This part joins the guide blocks of a shuttle table to the table's saddle, in a robot that drives screws. Origin: middle of the carriage, z from the rail seat, x along the travel.

- Four guide blocks, tops at z 24: M4 threads at x ±36, y ±17 and ±43.
- Belt anchor, top also at z 24: M4 threads at x ±8, y 2.
- Saddle, underside at z 42: M4 screws from above at x ±24, y ±6.5; 4 mm dowels at x ±36, y 0.
- A sensor flag is screwed to an end face at x −43: M3 at y −8 and 6, z 29.
- Fixed walls stand at y ±50 on both sides.
- Past each end of the travel a 12 mm polyurethane buffer stops the carriage: it meets the end face, at x −43 or 43, at y 30, z 31.
- Block and anchor screws go in from above before the saddle.
- Moving mass 10 kg at 5 m/s²; 110 N down, up to 66 mm off centre both ways.
- 400 a year.

The blocks end at z 24 and the saddle starts at z 42, so 18 mm has to be bridged. A solid block would weigh 0.4 kg; a 10 mm plate with a rib on top weighs less than 0.3 kg.

The plate is 86 × 98 mm, which leaves 1 mm to each wall. Its eight M4 heads are sunk 4.5 mm, with 5.5 mm of metal beneath them. The rib is 8 mm high and 24 mm wide: the inner counterbores begin 13.2 mm from the centreline, so it clears them by 1.2 mm. It takes the saddle's four threads and two dowels.

The anchor's screws lie under the rib. Their counterbores run 12.5 mm down through it, so the heads still bear in the plate.

It is milled from 6061 plate in two set-ups. A jig guides the flag's two threads in the end face.

The part in FreeCAD (millimetres):

```python
"""Y carriage."""

import math
import FreeCAD as App
import Part
from FreeCAD import Vector

DOWN, RIGHT = Vector(0, 0, -1), Vector(1, 0, 0)


def both(half, middle=0):
    """The two places half to each side of middle."""
    return (middle - half, middle + half)


def grid(xs, ys, zs):
    xs, ys, zs = (v if isinstance(v, tuple) else (v,) for v in (xs, ys, zs))
    return [Vector(x, y, z) for x in xs for y in ys for z in zs]


def tan(degrees):
    return math.tan(math.radians(degrees))


PITCH = {3: 0.5, 4: 0.7, 5: 0.8, 6: 1, 8: 1, 10: 1, 12: 1.75}  # M8 and M10 are fine threads
CLEARANCE = {3: 3.4, 4: 4.5, 5: 5.5, 6: 6.6}
COUNTERBORE = {3: 6.2, 4: 7.6, 5: 9.5, 6: 11}
TIGHT = -0.02
LEAD_IN, REAM_SPARE, DRILL_POINT = 0.3, 0.55, 118
WEB_HALF = 50
RAIL_GAUGE = 30
BLOCK_H = 24
BLOCK_SCREWS = 13
BLOCK_SPAN = 36
CARRIAGE_HALF, CARRIAGE_T = 43, 10
CARRIAGE_TOP = BLOCK_H + CARRIAGE_T
CARRIAGE_SCREWS = (both(BLOCK_SPAN), both(BLOCK_SCREWS, -RAIL_GAUGE) + both(BLOCK_SCREWS, RAIL_GAUGE))
ANCHOR_SCREWS = (both(8), 2)
FLAG_SCREWS = (22, 36)
FLAG_Z = BLOCK_H + CARRIAGE_T / 2
RISER_HALF, RISER_TOP, RISER_SCREWS, RISER_DOWELS = 12, 42, (both(24), both(6.5)), both(36)


def block(xs, ys, zs):
    return Part.makeBox(xs[1] - xs[0], ys[1] - ys[0], zs[1] - zs[0], Vector(xs[0], ys[0], zs[0]))


def stepped_hole(piece, steps, points, way, pointed=False):
    """A hole of (diameter, depth) steps from each point; pointed, it ends in the drill's cone."""
    d, depth = steps[-1]
    if pointed:
        steps = steps + [(0, depth + d / 2 / tan(DRILL_POINT / 2))]
    for p in points:
        for (d1, z1), (d2, z2) in zip(steps, steps[1:]):
            if z1 == z2:
                continue
            start = p + way * z1
            if d1 == d2:
                cutter = Part.makeCylinder(d1 / 2, z2 - z1, start, way)
            else:
                cutter = Part.makeCone(d1 / 2, d2 / 2, z2 - z1, start, way)
            piece = piece.cut(cutter)
    return piece


def tap(piece, m, depth, points, way):
    """A thread at its major diameter; a blind one is drilled three pitches deeper."""
    core = [(m - PITCH[m], depth), (m - PITCH[m], depth + 3 * PITCH[m])]
    return stepped_hole(piece, [(m, 0), (m, depth), *core], points, way, pointed=True)


def ream(piece, d, depth, points, way):
    pilot = [(round(d - 0.2, 1), depth), (round(d - 0.2, 1), depth + REAM_SPARE)]
    return stepped_hole(piece, [(d + 2 * LEAD_IN, 0), (d, LEAD_IN), (d, depth), *pilot], points, way, pointed=True)


def counterbore(piece, m, thickness, points, way, sink=None):
    sink = sink or m + 0.5
    steps = [(COUNTERBORE[m], 0), (COUNTERBORE[m], sink), (CLEARANCE[m], sink), (CLEARANCE[m], thickness)]
    return stepped_hole(piece, steps, points, way)


def carriage_features(piece, half_width, top):
    piece = piece.fuse(block(both(CARRIAGE_HALF), both(half_width), (BLOCK_H, CARRIAGE_TOP))).removeSplitter()
    piece = counterbore(piece, 4, CARRIAGE_T, grid(*CARRIAGE_SCREWS, CARRIAGE_TOP), DOWN)
    piece = counterbore(piece, 4, top - BLOCK_H, grid(*ANCHOR_SCREWS, top), DOWN, sink=top - CARRIAGE_TOP + 4.5)
    return tap(piece, 3, 6, grid(-CARRIAGE_HALF, tuple(y - RAIL_GAUGE for y in FLAG_SCREWS), FLAG_Z), RIGHT)


piece = block(both(CARRIAGE_HALF), both(RISER_HALF), (CARRIAGE_TOP, RISER_TOP))
piece = carriage_features(piece, WEB_HALF - 1, RISER_TOP)
piece = tap(piece, 4, 12, grid(*RISER_SCREWS, RISER_TOP), DOWN)
piece = ream(piece, 4 + TIGHT, 7, grid(RISER_DOWELS, 0, RISER_TOP), DOWN)

result = piece.removeSplitter()
Part.show(result)
```
